One bracket, 100 a year, is to carry the elevator servo inside an aircraft's pod and stop the carbon boom tube at the right depth. From the midplane (x, right), the wing's leading edge (y, forward) and the skid (z, up):

- Bulkheads, 3 mm thick, face each other at y = −163 and −243. Each has slots for 12 × 3 mm tabs at x = ±20, z = 58 to 61.
- The servo lies on its side, its lugs resting at z = 80. Its two screws, 2.2 mm tapping, are at x = 18.5, y = −174 and −211.
- The servo stalls at 0.44 N·m, and pulls or pushes a rod along y with 22 N at x = 5, z = 101.
- The boom tube, 25 mm outside and 24 mm inside, comes from behind on z = 95 and must end at y = −240. Rod and cables use its bore.

Two connectors will be glued to the bracket: at x = 2, just behind the front bulkhead, and at x = −21, y = −211.

Tray, servo posts and tube stop have to agree in position, so they are made as one piece. Sintered PA12 allows that without tools.

The tray is 3 mm thick and 60 mm wide, with tabs into both bulkheads. Two openings reduce it to bars under the screws, which also give the connectors a place. Ribs 2 mm wide and 8 mm high stiffen its long edges.

Two posts, 8 × 6.4 mm with edges rounded to 2 mm, and 19 mm high, lift the servo to its level. At stall each takes about 11 N along y, so the bending stress at its foot is 11 × 19 / 46 = 4.5 MPa. The rod runs 13.5 mm beside the screws, which adds about 2.7 MPa sideways. The servo's torque adds 0.44 / 0.037 = 12 N up or down at each screw. The 1.8 mm pilots are 9 mm deep.

The tube's stop stands only at the left, from x = −14 to −10.5. It catches the tube's wall and leaves nearly all of the bore free for rod and cables.

CAD program (build123d, mm):

```python
"""Tail servo mount."""

from build123d import *

ADD = Mode.ADD
CUT = Mode.SUBTRACT
RIGHT = (1, 0, 0)
UP = (0, 0, 1)
DOWN = (0, 0, -1)
SIDES = (1, -1)
HORN_R = 20
TAIL_Z = 121
PLY = 3
MID_FRAME = -163
REAR_FRAME = -246
SERVO_TRAY_Z = 58
SERVO_TRAY_X = 30
TENON_X = 20
TENON_W = 12
BOOM_Z = 95
BOOM_D = 25
BOOM_Y = (-740, -240)
SERVO_L = 30
SERVO_AXIS = 7.5
SERVO_MID = SERVO_L / 2 - SERVO_AXIS
LUG_PITCH = 37
LUG_DOWN = 9
LUG_T = 2
ARM_UP = 4.5
TAIL_SERVO_Y = -200
ELEVATOR_ROD_X = 5
ELEVATOR_ROD_Z = TAIL_Z - HORN_R
TAP_PILOT = 1.8


def slab(x0, x1, y0, y1, z0, z1, r=0, mode=ADD):
    """A block between these planes, its upright edges rounded."""
    with BuildSketch(Plane.XY.offset(z0)) as plan:
        with Locations(((x0 + x1) / 2, (y0 + y1) / 2)):
            if r:
                RectangleRounded(abs(x1 - x0), abs(y1 - y0), r)
            else:
                Rectangle(abs(x1 - x0), abs(y1 - y0))
    extrude(plan.sketch, amount=z1 - z0, dir=UP, mode=mode)


def peg(start, way, d, length, mode=ADD):
    """A round boss or, with CUT, a hole."""
    with Locations(Plane(start, z_dir=way)):
        Cylinder(d / 2, length, align=(Align.CENTER, Align.CENTER, Align.MIN), mode=mode)


def across(outline, x0, x1, mode=ADD):
    """A side view, drawn in y and z, extruded from x0 to x1."""
    extrude(Plane.YZ.offset(x0) * outline, amount=x1 - x0, dir=RIGHT, mode=mode)


def figure(*corners):
    """A sketch through corners (u, v) or (u, v, radius)."""
    turn = sum(a[0] * b[1] - a[1] * b[0] for a, b in zip(corners, corners[1:] + corners[:1]))
    with BuildSketch() as sketch:
        Polygon(*[c[:2] for c in (corners if turn > 0 else corners[::-1])], align=None)
        for u, v, r in (c for c in corners if len(c) > 2):
            fillet(sketch.vertices().sort_by_distance((u, v, 0))[0], r)
    return sketch.sketch


def tenons(*frames, z=0):
    """A tray's tabs, through these bulkheads."""
    for y in frames:
        for s in SIDES:
            slab(s * TENON_X - TENON_W / 2, s * TENON_X + TENON_W / 2, y, y + PLY, z, z + PLY)


def tail_lugs():
    return [TAIL_SERVO_Y + SERVO_MID + s * LUG_PITCH / 2 for s in SIDES]


floor = SERVO_TRAY_Z + PLY
lying_x, lying_z = ELEVATOR_ROD_X + ARM_UP + LUG_DOWN, ELEVATOR_ROD_Z - HORN_R - LUG_T / 2
with BuildPart() as mount:
    slab(-SERVO_TRAY_X, SERVO_TRAY_X, REAR_FRAME + PLY, MID_FRAME, SERVO_TRAY_Z, floor)
    tenons(REAR_FRAME, MID_FRAME, z=SERVO_TRAY_Z)
    slab(-23, 23, REAR_FRAME + 8, tail_lugs()[1] - 8, SERVO_TRAY_Z, floor, 5, CUT)
    slab(-23, 23, tail_lugs()[1] + 7, tail_lugs()[0] - 7, SERVO_TRAY_Z, floor, 5, CUT)
    for s in SIDES:
        slab(s * (SERVO_TRAY_X - 2), s * SERVO_TRAY_X, REAR_FRAME + PLY, MID_FRAME, SERVO_TRAY_Z - 5, floor)  # ribs
    for y in tail_lugs():
        slab(lying_x - 4, lying_x + 4, y - 3.2, y + 3.2, floor, lying_z, 2)  # the elevator servo lies on these
        peg((lying_x, y, lying_z), DOWN, TAP_PILOT, 9, CUT)
    stop = BOOM_Y[1]  # of the boom tube's end
    across(figure((REAR_FRAME + PLY + 1, floor), (stop + 4, floor), (stop + 3, BOOM_Z + 3), (stop, BOOM_Z + 3), (stop, BOOM_Z - 15)), -BOOM_D / 2 - 1.5, 2 - BOOM_D / 2)

result = mount.part
```
